Both ends of an open lifting belt meet on a steel anchor plate, and this part must hold them there. The belt is HTD 8M: 30 mm wide, pitch 8, teeth 3.4 mm high on a body 2.26 mm thick. Its smooth back lies on the anchor.

Datum: the anchor's face (z = 0), on the belt's centre line, midway along the joint; y runs along the belt.

The anchor has eight M4 threads at x = ±20, y = ±16 and ±48. Allow for a pull of 1,800 N, which comes when the lift's brake holds at its limit.

The joint travels inside a column, whose inner wall is 18.5 mm from the anchor's face. Inductive switches with an 8 mm face stand at x = −25.7, 11 mm from the anchor. They must see this part's flank pass within 1.5 mm, over a length of 130 mm.

Two per machine, 600 a year, for cold stores.

Friction on a smooth belt isn't dependable, so the clamp holds the belt by its teeth, in straight-walled grooves 5.2 mm wide and 3.4 mm deep. It is milled from 6061 on both sides, then drilled.

The switches set the outline: 130 mm long and 49 mm wide, which puts the flank 1.2 mm from their faces. At 14 mm thick it gives them metal to look at, and stays 4.5 mm from the column's wall. The screws' heads stand in that gap, so they must be button heads: at 2.2 mm high these leave 2.3 mm, where cap heads, 4 mm high, would leave only 0.5 mm.

In that length go sixteen grooves at a pitch of 8, so eight teeth hold each belt end: 1,800 / 8 = 225 N a tooth. An even count also puts the screws midway between grooves. There the rounded groove ends leave about 1.5 mm of metal beside the 4.5 mm holes; in line with a groove, almost nothing would remain.

The channel is 30.4 mm wide and 2.26 mm deep, exactly the belt's body. The legs therefore close on the anchor, and overtightening can't crush the belt. Under the grooves 8.3 mm remain.

The model, in build123d:

```python
"""Lift clamp."""

import math
from build123d import *

def grid(firsts, seconds):
    return [(a, b) for a in firsts for b in seconds]


CLEAR = {3: 3.4, 4: 4.5, 5: 5.5, 6: 6.6, 8: 9, 10: 11, 12: 13.5}  # clearance holes, ISO 273
H8M = (8, 0.69, 1.57, 3.4, 5.2)
LIFT_BELT_W = 30
SLIDER_HALF = 24.5
LIFT_CLAMP = (130, 14)
LIFT_CLAMP_HOLES = grid((20, -20), (-48, -16, 16, 48))
PLANE = {"x": Plane.YZ, "y": Plane.XZ, "z": Plane.XY}
WAY = {"x": Vector(1, 0, 0), "y": Vector(0, 1, 0), "z": Vector(0, 0, 1)}
CUT = Mode.SUBTRACT


def across(axis, at):
    """The sketch plane square to an axis; its coordinates are the other two, in the order x, y, z."""
    return PLANE[axis].offset(-at if axis == "y" else at)


def outline(*points):
    """A sketch through (a, b) corners; (a, b, radius) rounds that corner."""
    turns = []
    for before, here, after in zip(points[-1:] + points[:-1], points, points[1:] + points[:1]):
        p, radius = Vector(*here[:2]), here[2] if len(here) > 2 else 0
        back, on = (Vector(*before[:2]) - p).normalized(), (Vector(*after[:2]) - p).normalized()
        half = math.radians(back.get_angle(on)) / 2
        reach = radius / math.tan(half) if radius else 0
        turns.append((p + back * reach, radius and p + (back + on).normalized() * (radius / math.sin(half) - radius), p + on * reach))
    with BuildSketch() as sketch:
        with BuildLine():
            for (start, middle, end), (following, _, _) in zip(turns, turns[1:] + turns[:1]):
                if (end - start).length > 1e-6:
                    ThreePointArc(start, middle, end)
                if (following - end).length > 1e-6:
                    Line(end, following)
        make_face()
    return sketch.sketch


def window(a0, a1, b0, b1, radius=0):
    return outline((a0, b0, radius), (a1, b0, radius), (a1, b1, radius), (a0, b1, radius))


def slab(axis, start, end, sketch, mode=Mode.ADD):
    extrude(across(axis, min(start, end)) * sketch, amount=abs(end - start), dir=WAY[axis], mode=mode)


def block(x0, x1, y0, y1, z0, z1, mode=Mode.ADD):
    with Locations(((x0 + x1) / 2, (y0 + y1) / 2, (z0 + z1) / 2)):
        Box(abs(x1 - x0), abs(y1 - y0), abs(z1 - z0), mode=mode)


def rods(axis, start, end, d, spots=((0, 0),), mode=Mode.ADD):
    with Locations(*[across(axis, (start + end) / 2).location * Pos(*spot) for spot in spots]):
        Cylinder(d / 2, abs(end - start), mode=mode)


def holes(axis, start, end, d, spots=((0, 0),)):
    rods(axis, start, end, d, spots, CUT)


def slots(spots, length, width, turn=0):
    with BuildSketch() as sketch:
        with Locations(*spots):
            SlotOverall(length, width, rotation=turn)
    return sketch.sketch


def clamp_features(form, belt, width, length):
    """Outline, half width and depth of the belt's channel, the grooves' places and their size."""
    pitch, land, back, height, groove = form
    count = int((length - groove - 1) // pitch + 1) // 2 * 2
    return (window(-width / 2, width / 2, -length / 2, length / 2, 2), belt / 2 + 0.2, round(land + back, 2),
            [(0, pitch * (k - (count - 1) / 2)) for k in range(count)], (belt + groove, groove, height))


def belt_clamp(form, belt, width, length, thickness):
    """A toothed clamp whose legs lie on z = 0; the belt runs along y."""
    plan, half, depth, spots, groove = clamp_features(form, belt, width, length)
    slab("z", -thickness, 0, plan)
    block(-half, half, -length / 2, length / 2, -depth, 0, CUT)
    slab("z", -depth - groove[2], 0, slots(spots, *groove[:2]), CUT)


with BuildPart() as clamp:
    belt_clamp(H8M, LIFT_BELT_W, 2 * SLIDER_HALF, *LIFT_CLAMP)
    holes("z", -LIFT_CLAMP[1], 0, CLEAR[4], LIFT_CLAMP_HOLES)

result = clamp.part
```
